- Holds a motor's rotating axle in its bearings against the propeller's pull.
- Datum: the outer face of the lower bearing's inner ring.
- That ring is 15 mm in bore and 19.2 mm outside. The stationary outer ring starts at 19.6 mm.
- The axle ends 0.3 mm inside the datum face and has a central M6 thread. The screw's head is 10.5 mm across and 3.3 mm high.
- The surrounding housing has a 25 mm bore. The motor's mounting face is 7 mm from the datum, and nothing may project past it.
- Load: 155 N along the axis. It turns with the axle at up to 5,150 rpm.
- Annual need: 32.

This piece must press on the inner ring and touch nothing that stands still. A plain disc can do it, but not at 19 mm: that would nearly cover the ring's face and have 3 mm of air to the housing, yet end only 0.3 mm short of the outer ring.

The 6.6 mm hole leaves the M6 screw 0.3 mm of play and nothing else centres the disc, so at that size it could sit far enough aside to rub on the outer ring. I make it 18 mm: 0.5 mm stays clear at worst, and the disc still bears on at least 1.2 mm of the inner ring all round. At 2.5 mm thick, disc and screw head together take 5.8 of the 7 mm available.

The thrust bends the disc between the screw's head and the ring's bore. That is 155 / (π × 10.5) × 2.25 mm = 11 N mm per mm of edge, or about 10 MPa. Since the disc bridges a 0.3 mm gap over the axle, the screw is set with thread locker at a modest torque rather than pulled hard.

I cut it by laser from 304 stainless sheet and tumble it, since a burr would tilt it on the ring.

The part in CadQuery (millimetres):

```python
"""Shaft retainer. Takes the thrust to the inner rings, and no torque; its screw is set with thread locker."""

import cadquery as cq

CLEAR = {3: 3.4, 4: 4.5, 5: 5.5, 6: 6.6, 8: 8.5}
RETAINER_D = 18  # clear of the outer ring, even with the screw's play all to one side
RETAINER_T = 2.5
RETAINER_THREAD = 6

washer = (
    cq.Workplane("XY")
    .circle(RETAINER_D / 2)
    .circle(CLEAR[RETAINER_THREAD] / 2)
    .extrude(RETAINER_T)
)

result = washer
```
